A cable tray runs beside the beam of a take-out robot, and two of these brackets carry it. Measured from the beam's side face and top, the beam offers two M6 threads, one above the other, 48 and 64 mm down. The tray is 100 mm wide; its underside lies 129 mm down and its middle 96 mm out, and it is held by M5 screws from above, 32 mm to each side of that middle. A switch flag occupies the space down to 35 mm below the beam's top. Tray and cables weigh about 2 kg, but a fitter may lean on the tray's middle with 100 N. The yearly need is 600.

An L of bent plate does this in one piece: a leg against the beam and a sole under the tray. The fitter's 100 N acts 96 mm out, so the bend takes 9.6 N m. The weakest place is the lower screw's hole in the leg, where a strip 25 mm wide and 5 mm thick keeps a section modulus of 77 mm³: 125 MPa, about half of mild steel's 235 MPa. The 5 mm also holds an M5 thread directly, so nobody has to reach under the tray with a nut.

The leg's top stops 38 mm below the beam's top, 3 mm under the flag. The sole runs 152 mm out, 6 mm past the tray's edge, so that the tray rests on it over its whole width. The inside bend radius is 8 mm.

Laser cutting and one bend suit the flat strip. The two tray holes are tapped, the M6 holes are plain at 6.6 mm, and the bracket is powder coated.

CAD program (build123d, mm):

```python
"""Tray bracket."""

from build123d import *

PX = (1, 0, 0)
PY = (0, 1, 0)
UP = (0, 0, 1)
SIDES = (-1, 1)
CLEAR = {3: 3.4, 4: 4.5, 5: 5.5, 6: 6.6, 8: 9, 10: 11, 12: 13.5}
BEAM_W = 160
TRAY_X = -176
TRAY_H = -129
TRAY_W = 100
TRAY_SCREW_X = 32
STRAP_W, STRAP_T, STRAP_TOP_H, STRAP_SCREW_HS = 25, 5, -38, (-48, -64)


def at(point, way=UP, x=None):
    return Location(Plane(point, x_dir=x or (PY if way[0] else PX), z_dir=way))


def across_y(y):
    """Sketched in x and z; it extrudes toward -y."""
    return Plane.XZ.offset(-y)


def outline(corners, plane=Plane.XY):
    """A sketch through corners (a, b) or (a, b, radius)."""
    turning = sum(p[0] * q[1] - q[0] * p[1] for p, q in zip(corners, corners[1:] + corners[:1]))
    corners = corners if turning > 0 else corners[::-1]
    with BuildSketch() as sketch:
        Polygon(*[c[:2] for c in corners], align=None)
        for a, b, radius in (c for c in corners if len(c) > 2):
            fillet(sketch.vertices().sort_by_distance((a, b, 0))[0], radius)
    return plane * sketch.sketch


def folded(outside, t, plane):
    """The section of bent sheet whose outer face runs anticlockwise through these corners; a corner may name its inside radius."""
    points = [Vector(*c[:2]) for c in outside]
    normals = [Vector(UP).cross((b - a).normalized()) for a, b in zip(points, points[1:])]
    outer, inner = [], []
    for k, (corner, point) in enumerate(zip(outside, points)):
        before, after = normals[max(k - 1, 0)], normals[min(k, len(normals) - 1)]
        inside = point + (before + after) * (t / (1 + before.dot(after)))
        radii = [corner[2] if len(corner) > 2 else t] if 0 < k < len(normals) else []
        outer.append((point.X, point.Y, *[r + t for r in radii]))
        inner.append((inside.X, inside.Y, *radii))
    return outline(outer + inner[::-1], plane)


def hole(points, way, d, depth):
    """Holes into a face that looks toward way."""
    with Locations(*[at(p, way) for p in points]):
        Cylinder(d / 2, depth, align=(Align.CENTER, Align.CENTER, Align.MAX), mode=Mode.SUBTRACT)


sole, reach = TRAY_H - STRAP_T, TRAY_X + BEAM_W / 2
with BuildPart() as part:
    extrude(folded([(reach - TRAY_W / 2 - 6, sole), (0, sole, 8), (0, STRAP_TOP_H)], STRAP_T, across_y(STRAP_W / 2)), STRAP_W)
    hole([(0, 0, h) for h in STRAP_SCREW_HS], PX, CLEAR[6], STRAP_T)
    hole([(reach + TRAY_SCREW_X * s, 0, TRAY_H) for s in SIDES], UP, 5, STRAP_T)

result = part.part
```
